This is the main plate of a quadcopter frame. Arms bolt below it and electronics sit above. The datum is its centre, x aft, y to port.

1. Four arms at 45° are held by M4 screws from below, 32 and 66.5 mm out; two more sit at (0, ±26). No spanner above.
2. Each arm lifts with 86 N, 325 mm out. Support it to about 85 mm.
3. Boards: M3 on a 30.5 mm square at the centre. At x = −111 and 114.5: the same, plus M2 squares of 20, 25.5 and 9 mm, the last on its corner.
4. M3 standoffs: (−167, ±19), (±65.5, ±23.5), (169, ±23.5).
5. Camera-plate tabs, 10 × 2 × 2.2 mm, at (−143, ±11), must stay in unaided.
6. M3 payload screws: (±31.5, 0), (31.5, 15), (−31.5, −15).
7. Battery straps, 40 mm wide, near x = ±100, outside y = ±29.
8. Keep clear of 381 mm propellers centred at (±230, ±230).
9. 2,000 a year, used outdoors.

One flat plate can locate everything, so I rout it from 4 mm phenolic laminate. That release proves fits only: phenolic is too soft to fly. Flight needs carbon-epoxy of the same thickness.

- The middle spreads into lobes 124 mm across, which back each arm to 88 mm from the centre.
- Knurled nuts press in from above, so the M4 screws need no spanner. Their 6.4 mm seats are 1.6 mm deep and leave 2.1 mm of straight hole, inside the chamfer, to bear on each screw.
- The camera seats are blind, 2.5 mm deep and 9.92 mm long. That grips a 10 mm tab by 0.08 mm. Corner reliefs take the tab's square ends.
- Side rails, 4 mm wide behind 6 mm slots, take the straps outside the boards.
- Slots in the end mounts give cooling and tie points.
- The nose and tail corners stay about 21 mm outside the propellers.
- Two windows between the arms save mass.

The model, in CadQuery:

```python
"""Deck, drawn upside down: z = 0 is its upper face, toward the electronics bay, and the arms lie against z = 4. x runs aft, y to port."""

import math
import cadquery as cq

DECK_T = 4
PLATE_CHAMFER = 0.3
M2_CLEAR = 2.2
M3_CLEAR = 3.2
M4_CLEAR = 4.2
CENTRE_D = 5.5
STACK_PITCH = 30.5  # M3 square of flight and motor controllers
SMALL_PITCHES = (20, 25.5)  # M2 squares of video transmitters and receivers
MICRO_PITCH = 9  # M2 square, set on its corner
CAMERA_GAP = 20  # FPV camera of the 20 mm class, M2 side screws
ARM_ANGLES = (45, 135, 225, 315)
ROOT_SCREWS = (32, 66.5)  # from the frame's centre
CROSS_SCREW = 26
WAIST_X, WAIST_Y = 50.5, 32
LOBE_X, LOBE_Y = 75, 62
LOBE_R = 4.5
WINDOW_IN_X, WINDOW_IN_Y = 12.5, 33
WINDOW_OUT_X, WINDOW_OUT_Y = 38, 55
WINDOW_IN_R, WINDOW_OUT_R = 5, 3
ACCESSORY_X, ACCESSORY_Y = 31.5, 15  # M3 screws of a payload mount pass the roots and the deck, to nuts in the bay
DECK_W = 58
TAIL_W = 54
RAILS_W = 78
TAIL_X = 172.5
NOTCH_X, NOTCH_W = -163.5, 24
EAR_X, EAR_Y = -175, 19.5  # where the flanks of an ear would meet
EAR_R = 4
CROTCH_R = 2.5
INSIDE_R, OUTSIDE_R, TAIL_R = 3, 5, 3.5
NOSE_RAIL = (-127.5, -74)  # ends of the straight; both run down at 45 degrees
TAIL_RAIL = (71, 130.5)
STRAP_W = 6
STRAP_INSET = 1.5  # from the end of a rail's straight to that of its slot
STRAP_TOE_R, STRAP_HEEL_R = 1.5, 5
MOUNTS_X = (-111, 114.5)
MOUNT_SLOTS = ((11.5, 12), (16.5, 22))  # distance from the mount's middle, length
MOUNT_SLOT_W = 3
SPARE_X = (-146, -82.5, 82.5, 146)
LEAD_X, LEAD_D = 59, 18
TAIL_SLOT_X, TAIL_SLOT_PITCH = 156.5, 21.5
TAIL_SLOT_L, TAIL_SLOT_W = 12.5, 2.5
NOSE_POST = (-167, 19)
MID_POST_X, TAIL_POST_X, POST_Y = 65.5, 169, 23.5
CAMERA_T = 2
CAMERA_X = -143  # middle of the tabs; the plates end 2 mm ahead of a 42 mm board on the nose mount
TAB_L = 10
DECK_MORTISE = (TAB_L - 0.08, CAMERA_T + 0.05)  # length, width: the tabs are pressed into the deck
MORTISE_DEPTH = 2.5
BONE_R = 1  # reliefs beside the ends of a mortise, for the tab's square corners
PRESS_SHANK_D, PRESS_SHANK_H = 6.4, 1.5  # diameter of the press nut's seat, length of the nut's shank; the knurl is 6.8 across and cuts 0.2 into the wall
PRESS_SEAT_H = PRESS_SHANK_H + 0.1  # the rest of the deck's thickness bears on the screw


def polar(r, degrees, x=0):
    return x + r * math.cos(math.radians(degrees)), r * math.sin(math.radians(degrees))


def square(pitch, x=0):
    return [(x + i * pitch / 2, j * pitch / 2) for i, j in ((1, 1), (-1, 1), (-1, -1), (1, -1))]


CLAMP_POINTS = [polar(r, a) for a in ARM_ANGLES for r in ROOT_SCREWS] + [(0, CROSS_SCREW), (0, -CROSS_SCREW)]
STACK_POINTS = square(STACK_PITCH)
POST_POINTS = [(x, side * y) for x, y in (NOSE_POST, (-MID_POST_X, POST_Y), (MID_POST_X, POST_Y), (TAIL_POST_X, POST_Y)) for side in (1, -1)]
ACCESSORY_POINTS = [(side * ACCESSORY_X, side * y) for side in (1, -1) for y in (0, ACCESSORY_Y)]
SPARE_POINTS = [(x, 0) for x in SPARE_X]
MOUNT_M3_POINTS = [p for x in MOUNTS_X for p in square(STACK_PITCH, x)]
MOUNT_M2_POINTS = [p for x in MOUNTS_X for p in [*square(SMALL_PITCHES[0], x), *square(SMALL_PITCHES[1], x), *(polar(MICRO_PITCH / math.sqrt(2), a, x) for a in range(0, 360, 90))]]
CAMERA_POINTS = [(CAMERA_X, side * (CAMERA_GAP + CAMERA_T) / 2) for side in (1, -1)]


def rounded(corners):
    """A plate of the deck's thickness from its corners (x, y, radius)."""
    plate = cq.Workplane("XY").polyline([(x, y) for x, y, _ in corners]).close().extrude(DECK_T)
    for x, y, radius in corners:
        if radius:
            plate = plate.edges("|Z").edges(cq.selectors.NearestToPointSelector((x, y, DECK_T / 2))).fillet(radius)
    return plate


def symmetric(half):
    """The same from the corners on one side of the x axis."""
    return rounded(half + [(x, -y, radius) for x, y, radius in reversed(half) if y])


def drills(points, diameter, depth=DECK_T):
    """Cylinders to cut at the points, from z = 0."""
    return cq.Workplane("XY").pushPoints(points).circle(diameter / 2).extrude(depth)


def side_windows():
    """The two openings between the arms."""
    corners = [(WINDOW_IN_X, WINDOW_IN_Y, WINDOW_IN_R), (WINDOW_OUT_X, WINDOW_OUT_Y, WINDOW_OUT_R), (-WINDOW_OUT_X, WINDOW_OUT_Y, WINDOW_OUT_R), (-WINDOW_IN_X, WINDOW_IN_Y, WINDOW_IN_R)]
    return rounded(corners).mirror("XZ", union=True)


def deck_outline():
    side, tail, rail = DECK_W / 2, TAIL_W / 2, RAILS_W / 2
    crotch = WAIST_X - (WAIST_Y - side) * (LOBE_X - WAIST_X) / (LOBE_Y - WAIST_Y)
    return symmetric([
        (TAIL_X, tail, TAIL_R),
        (TAIL_RAIL[1] + rail - tail, tail, INSIDE_R),
        (TAIL_RAIL[1], rail, OUTSIDE_R),
        (TAIL_RAIL[0], rail, OUTSIDE_R),
        (TAIL_RAIL[0] - rail + side, side, INSIDE_R),
        (crotch, side, CROTCH_R),
        (LOBE_X, LOBE_Y, LOBE_R),  # the lobes back the arms
        (-LOBE_X, LOBE_Y, LOBE_R),
        (-crotch, side, CROTCH_R),
        (NOSE_RAIL[1] + rail - side, side, INSIDE_R),
        (NOSE_RAIL[1], rail, OUTSIDE_R),
        (NOSE_RAIL[0], rail, OUTSIDE_R),
        (NOSE_RAIL[0] - rail + side, side, INSIDE_R),
        (EAR_X + side - EAR_Y, side, OUTSIDE_R),
        (EAR_X, EAR_Y, EAR_R),
        (NOTCH_X, NOTCH_W / 2, INSIDE_R),
    ])


def strap_slots():
    """The slots behind the four rails."""
    inner, outer = DECK_W / 2, DECK_W / 2 + STRAP_W
    slots = cq.Workplane("XY")
    for start, end in (NOSE_RAIL, TAIL_RAIL):
        a, b = start + STRAP_INSET, end - STRAP_INSET
        slot = rounded([(a - STRAP_W, inner, STRAP_TOE_R), (b + STRAP_W, inner, STRAP_TOE_R), (b, outer, STRAP_HEEL_R), (a, outer, STRAP_HEEL_R)])
        slots = slots.add(slot.mirror("XZ", union=True))
    return slots.combine()


def mortise(length, width):
    """Seat for a tab of the camera plates, with flat ends and flanks."""
    end, flank = length / 2, width / 2
    middle, inner = end - BONE_R, end - 2 * BONE_R
    return (
        cq.Workplane("XY")
        .moveTo(end, -flank)
        .lineTo(end, flank)
        .threePointArc((middle, flank + BONE_R), (inner, flank))
        .lineTo(-inner, flank)
        .threePointArc((-middle, flank + BONE_R), (-end, flank))
        .lineTo(-end, -flank)
        .threePointArc((-middle, -flank - BONE_R), (-inner, -flank))
        .lineTo(inner, -flank)
        .threePointArc((middle, -flank - BONE_R), (end, -flank))
        .close()
        .extrude(MORTISE_DEPTH)
    )


deck = (
    deck_outline()
    .cut(side_windows())
    .cut(strap_slots())
    .cut(drills([(LEAD_X, 0)], LEAD_D))
    .cut(drills([(0, 0)], CENTRE_D))
    .cut(drills(POST_POINTS + STACK_POINTS, M3_CLEAR))
    .cut(drills(CLAMP_POINTS, M4_CLEAR))
)
for x, y in CAMERA_POINTS:  # blind, from the bay side
    deck = deck.cut(mortise(*DECK_MORTISE).translate((x, y, 0)))
deck = deck.faces("<Z or >Z").edges().chamfer(PLATE_CHAMFER)

deck = (
    deck
    .cut(drills(CLAMP_POINTS, PRESS_SHANK_D, PRESS_SEAT_H))  # seats of the press nuts
    .cut(drills(ACCESSORY_POINTS, M3_CLEAR))  # for the payload screws
    .cut(drills(MOUNT_M3_POINTS + SPARE_POINTS, M3_CLEAR))
    .cut(drills(MOUNT_M2_POINTS, M2_CLEAR))
)

# Two rings of cooling and tie slots in each end mount
for x in MOUNTS_X:
    for distance, length in MOUNT_SLOTS:
        deck = deck.cut(
            cq.Workplane("XY", origin=(x, 0, 0))
            .polarArray(distance, 0, 360, 4)
            .slot2D(length, MOUNT_SLOT_W, 90)
            .extrude(DECK_T)
        )

deck = deck.cut(
    cq.Workplane("XY", origin=(TAIL_SLOT_X, 0, 0))
    .rarray(1, TAIL_SLOT_PITCH, 1, 2)
    .slot2D(TAIL_SLOT_L, TAIL_SLOT_W)
    .extrude(DECK_T)
)

result = deck
```
